A lid of about 22 kg is balanced by tension springs inside the table. The lever between shaft and spring is yours.

It is fixed to a 25 mm shaft with an 8 × 7 key, which stands 3 mm out on the side toward the spring. A separate half hub, 50 mm wide and 12 mm thick, closes the other side. Its two M6 screws lie 19 mm either side of the axis at mid-thickness and reach 13 mm past it. The spring pulls on a bolted pin with a 10 mm shank, 80 mm from the shaft's axis. Its line of pull runs 24 mm in front of the lever's face.

The pull varies from 240 to 420 N as the lever swings 62° either side of straight down. A second shaft runs parallel, 226 mm away, with the same swinging gear, so stay within 110 mm of your axis. The place is damp but out of sight. 1200 a year.

The spring pulls beside the lever, so twist matters more than bending. From the middle of a 12 mm plate the offset is 30 mm: 420 N × 30 mm = 12.6 N·m. Where the lever is 30 mm wide, at the pin, that gives about 11 MPa in shear. Bending at the hub, less bore and threads, is about 9 MPa.

Twelve millimetres of thickness also matches the half hub and leaves room for M6 threads in the split face, 15 mm deep. That face stands 0.5 mm off the axis so the screws close on the shaft.

The outline starts at the hub's 50 mm and tapers toward 26 mm at the tip, past a 10.2 mm hole for the pin. It ends 93 mm from the axis, inside the 110 mm limit. Radii of 20 and 12 mm blend the corners.

Laser-cut 304 plate needs no paint in the damp. Half bore and pin hole are machined in one set-up to hold the 80 mm, and the keyway is broached.

CAD program (CadQuery, mm):

```python
"""Crank."""

import cadquery as cq

SHAFT_D = 25
ARM_T = 12
CLAMP_H, CLAMP_GAP, CLAMP_EDGE = 22, 0.5, 6
CLAMP_THREAD_L = 15
CRANK_KEY = (8, 7, 4, 3.3)
CRANK_R = 80
CRANK_W = 50
CRANK_TIP_W = 26
CRANK_BLENDS = (20, 12)
CRANK_EYE_D = 10.2
M6 = (6, 1)
BOTH = (-1, 1)


def tap(body, diameter, pitch, depth, plane, points):
    """Blind threads, drilled three pitches deeper."""
    body = body.cut(plane.pushPoints(points).circle(diameter / 2).extrude(depth))
    return body.cut(plane.pushPoints(points).circle((diameter - pitch) / 2).extrude(depth + 3 * pitch))


def clamp_holes(width):
    return [(s * (width / 2 - CLAMP_EDGE), 0) for s in BOTH]


def split_hub(body, width, bore, key=None):
    """Half bore, keyway and the two M6 threads of a lever that is clamped on a shaft."""
    body = body.cut(cq.Workplane("XY").circle(bore / 2).extrude(ARM_T))
    if key:
        body = body.cut(
            cq.Workplane("XY").box(bore / 2 + key[3], key[0], ARM_T, centered=(False, True, False))
        )
    clamp_face = cq.Workplane("YZ", origin=(CLAMP_GAP, 0, ARM_T / 2))
    return tap(body, *M6, CLAMP_THREAD_L, clamp_face, clamp_holes(width))


half, tip, (hip, nose) = CRANK_W / 2, CRANK_TIP_W / 2, CRANK_BLENDS
arm = (
    cq.Workplane("XY")
    .polyline([
        (CLAMP_GAP, -half),
        (CLAMP_H, -half),
        (CRANK_R + tip, -tip),
        (CRANK_R + tip, tip),
        (CLAMP_H, half),
        (CLAMP_GAP, half),
    ])
    .close()
    .extrude(ARM_T)
    .edges("|Z").filter(lambda e: abs(e.Center().x - CLAMP_H) < 0.01).fillet(hip)
    .edges("|Z and >X").fillet(nose)
)
crank = split_hub(arm, CRANK_W, SHAFT_D, CRANK_KEY)

result = crank.cut(cq.Workplane("XY").center(CRANK_R, 0).circle(CRANK_EYE_D / 2).extrude(ARM_T))
```
